A shuttle catches tested chips and carries them to their tube. This pin stands up through its track and stops each chip, then drops to let it slide on.

All heights are from the track's floor; the roof is at 4.7 mm.

- A solenoid plunger moves the pin by 4 mm. At rest its shoulder is 13.3 mm below the floor, with an M3 stud 4.5 mm long above it.
- A 5.3 mm bore in aluminium guides the pin from 13 to 6.7 mm below the floor. Above that is an open pocket.
- A silicone shoe, 12 x 6 mm and 6 mm tall with a 2.3 mm hole, is stretched over the tip with silicone adhesive and ends level with it.

Raised, the tip should pass the middle of the track and clear the roof; lowered, it must be under the floor. Chips of up to 8 g arrive after a 180 mm drop, and the shoe gives about 1 mm. Expect millions of strokes, dry. 60 a year.

At 17 mm long the pin reaches 3.7 mm above the floor, 1 mm under the roof. Lowered by 4 mm, its tip is 0.3 mm under the floor.

The shank is 5 mm for the 5.3 mm bore and 8.25 mm long, so it stays guided at both ends of the stroke. A short cone leads to a 2.5 mm tip, on which the shoe's 2.3 mm hole grips. The thin part is 7.5 mm long for a 6 mm shoe, and its end is chamfered to start the shoe.

A chip brings 0.008 × 9.81 × 0.18 = 14 mJ. Stopped in 1 mm, that peaks at about 28 N. Acting half way up the raised tip, 5.7 mm above the thin root, it bends the root with 160 N mm, or 104 MPa.

Millions of dry strokes call for a hard, smooth shank: ground 420 stainless rod, turned at the tip, then hardened. The M3 thread is 5.5 mm deep for the 4.5 mm stud, cut before hardening.

CAD program (FreeCAD, mm):

```python
"""Gate pin. z = 0 is its foot on the plunger's shoulder, 13.3 mm below the track's floor when raised; the tip points to +z."""

import math
import FreeCAD as App
import Part
from FreeCAD import Vector

PITCH = {3: 0.5}
TAP_DRILL = {3: 2.5}


def blind_thread(d, depth):
    """The room of a tapped hole above z = 0: thread, run-out and drill point."""
    core, deep = TAP_DRILL[d] / 2, depth + math.ceil(2 * PITCH[d])
    thread = Part.makeCylinder(d / 2, depth)
    drill = Part.makeCylinder(core, deep)
    point = Part.makeCone(core, 0, 0.6 * core, Vector(0, 0, deep))
    return thread.multiFuse([drill, point]).removeSplitter()


PIN_D = 5
GATE_PIN = 17
length = GATE_PIN
tip = 7.5

shank = Part.makeCylinder(PIN_D / 2, length - tip - 1.25)
taper = Part.makeCone(PIN_D / 2, 1.25, 1.25, Vector(0, 0, length - tip - 1.25))
neck = Part.makeCylinder(1.25, tip - 0.3, Vector(0, 0, length - tip))
end = Part.makeCone(1.25, 0.95, 0.3, Vector(0, 0, length - 0.3))

pin = shank.multiFuse([taper, neck, end]).removeSplitter()
pin = pin.cut(blind_thread(3, 5.5))

result = pin
Part.show(result)
```
